- The fixed sealing face of a rotary valve for liquid at 340 bar (34 MPa).
- Datum: the sealing plane. In front, a flat 16 mm PEEK rotor seal presses on it with 2.4 kN and turns 60° by hand. Friction must stay under 1.2 N m, with a coefficient taken as 0.15.
- Six 0.5 mm passages cross the part, 60° apart on 2.5 mm radius, starting at 0°.
- Behind, 3 mm from the datum, lies a flat 18 mm PEEK disc with the same passages. That joint must seal too.
- Two 2.5 mm pins at 30° and 210°, on 6.2 mm radius, hold the part against turning. They end 0.8 mm behind the datum.
- A square-ended steel needle, 0.72 mm across, is pushed against the passages and must stop there.
- The surrounding bore is 20 mm.
- Liquids: water, methanol, ethanol and acetonitrile, 4 to 80 °C.
- Yearly need: 3,000.

To seal, the contact stress has to exceed the liquid's 34 MPa. Spread over the whole 16 mm rotor seal, 2,400 N would give only 2,400 / 201 = 12 MPa. So the contact is a raised land 7 mm across: 2,400 / 38.5 = 62 MPa as a mean. The small land also keeps the torque down, to about 0.15 × 2,400 × 2.75 = 990 N mm.

The rear has the same land, so the joint with the PEEK disc gets the same stress. Each land stands 0.3 mm above an 18 mm disc. The pin holes lie 1.4 mm outside the lands and do not break the sealing surface. At 2.55 mm they slide over the pins.

Alumina is inert in these liquids and hard enough to stay flat under a rubbing seal and a steel needle. The needle cannot enter the 0.5 mm passages. Alumina is weak in tension, so the part is a plain disc held in compression. It is pressed, fired, diamond-drilled for the pins and lapped on both lands.

The model, in CadQuery:

```python
"""Stator face. Lapped lands on both sides keep the contact stress above the liquid's pressure."""

from math import cos, radians, sin
import cadquery as cq

PIN_D = 2.5
FACE_PLAY = 0.05
FACE_D = 18
CERAMIC_L = 3
LAND_D = 7
LAND_H = 0.3
FACE_PIN_ANGLES = (30, 210)
FACE_PIN_R = 6.2
PORTS = 6
PORT_R = 2.5
PASSAGE_D = 0.5


def polar(radius, angle):
    return radius * cos(radians(angle)), radius * sin(radians(angle))


def around(radius, angles):
    return [polar(radius, angle) for angle in angles]


PORT_ANGLES = [k * 360 / PORTS for k in range(PORTS)]


def face_holes(body):
    passages = (
        cq.Workplane("XY")
        .pushPoints(around(PORT_R, PORT_ANGLES))
        .circle(PASSAGE_D / 2)
        .extrude(-CERAMIC_L)
    )
    pins = (
        cq.Workplane("XY")
        .pushPoints(around(FACE_PIN_R, FACE_PIN_ANGLES))
        .circle((PIN_D + FACE_PLAY) / 2)
        .extrude(-CERAMIC_L)
    )
    return body.cut(passages).cut(pins)


face = (
    cq.Workplane("XY")
    .circle(LAND_D / 2)
    .extrude(-CERAMIC_L)
    .union(
        cq.Workplane("XY", origin=(0, 0, -LAND_H))
        .circle(FACE_D / 2)
        .extrude(-(CERAMIC_L - 2 * LAND_H))
    )
)
face = face_holes(face)

result = face
```
